- The sliding plate that shuts a 40 mm vacuum bore, with a rubber bead round its rim.
- Datum, gate shut: bore axis and valve mid-plane; x up towards the stem, z along the flow.
- Seat: from z = -4.5 to 1, a U of 21.5 mm radius with 15° flanks. From z = 1 to 5.5, an arch of 45 mm radius about x = -23.5, running into the same flanks through 4 mm corners.
- Bead: 1.5 mm high. It should be squeezed by 0.35 mm and no more, which takes about 400 N.
- Pocket: walls at z = ±5.5, 59 mm wide. The gate rises 45 mm; beside the stem the roof lies at x = 71, so the shut gate may reach up to x = 26.
- Stem: 10 mm across, ending at x = 25. Its fork is 4.1 mm wide, 10.5 mm deep and centred on z = 0.6, with a 3 mm cross pin at x = 30.5.
- Loads: 535 N down the stem; 400 N along the flow, either way.
- 1e-10 mbar, no grease, 200 °C; 250 °C in a bake-out with the gate open.
- Make 500 a year.

One downward push has to squeeze the whole bead evenly, so the gate's rim copies the seat 1.15 mm inside it: 1.5 mm of bead less 0.35 mm of squeeze. It is milled from 304 in steps.

- **Toe:** the rearmost 1.5 mm reaches 1.15 mm lower and touches the seat at its lowest point. This metal stop takes what the springs give beyond the bead's 400 N.
- **Blade and head:** the blade fills the U as far as z = 0.5. In front of that, the head reaches over the arch.
- **Thickness:** 10 mm leaves 0.5 mm to each pocket wall. At full pressure the gate leans there on its flat face.
- **Tongue:** 4 mm thick, 8 mm wide and 10 mm high, with 2.2 mm radii at its root. The fork's legs press on the gate's top, so the closing thrust bypasses the pin.
- **Offset:** the tongue lies 0.6 mm off the middle. A reversed gate would sit 1.2 mm out of place and miss its pocket.

The model, in build123d:

```python
"""Gate. Toe, blade and head lie in three steps. The toe is the metal stop that limits the squeeze."""

from math import cos, radians, sin
from build123d import *

SLOT_W = 59
SEAT_R = 21.5
FLANK = 15
ARCH_R = 45
CORNER_R = 4
GAP = 1.15
GATE_T, GATE_TOP, GATE_STEP, TOE_T = 10, 25, 0.5, 1.5
TONGUE_T, TONGUE_W, TONGUE_H, TONGUE_R = 4, 8, 10, 2.2
TONGUE_OFF = 0.6  # off the middle, so that a reversed gate misses its pocket
PIN_D = 3
PIN_AT = 5.5
CUT = Mode.SUBTRACT


def u_outline(inset, top, drop=0):
    """The lower seat: an arc under the opening, and two flanks."""
    r, a = SEAT_R - inset, radians(FLANK)
    side = [(-r * sin(a) - drop, r * cos(a)), (top, (r + (top + drop) * sin(a)) / cos(a))]
    other = [(x, -y) for x, y in reversed(side)]
    with BuildSketch() as s:
        with BuildLine():
            Polyline(*side, *other)
            ThreePointArc(other[-1], (-r - drop, 0), side[0])
        make_face()
        Rectangle(4 * top, SLOT_W, mode=Mode.INTERSECT)
    return s.sketch


def arch_outline(inset, top):
    """The upper seat: an arch over the opening that sweeps up into the same flanks."""
    with BuildSketch() as s:
        add(u_outline(inset, top))
        with Locations((SEAT_R - ARCH_R, 0)):
            Circle(ARCH_R + inset, mode=CUT)
        fillet(s.vertices().group_by(Axis.X)[0], CORNER_R - inset)
    return s.sketch


def tongue_outline():
    with BuildSketch() as s:
        add(u_outline(GAP, GATE_TOP))
        Rectangle(GATE_TOP + TONGUE_H, TONGUE_W, align=(Align.MIN, Align.CENTER))
        fillet([v for v in s.vertices() if abs(v.Y) < TONGUE_W and v.X > 0], TONGUE_R)
    return s.sketch


with BuildPart() as p:
    for outline, low, high in ((u_outline(GAP, GATE_TOP, drop=GAP), -GATE_T / 2, TOE_T - GATE_T / 2),
                               (u_outline(GAP, GATE_TOP), TOE_T - GATE_T / 2, GATE_STEP),
                               (arch_outline(GAP, GATE_TOP), GATE_STEP, GATE_T / 2),
                               (tongue_outline() - u_outline(GAP, GATE_TOP), TONGUE_OFF - TONGUE_T / 2, TONGUE_OFF + TONGUE_T / 2)):
        with BuildSketch(Plane.XY.offset(low)):
            add(outline)
        extrude(amount=high - low)
    with Locations((GATE_TOP + PIN_AT, 0)):
        Hole(PIN_D / 2)

result = p.part
```
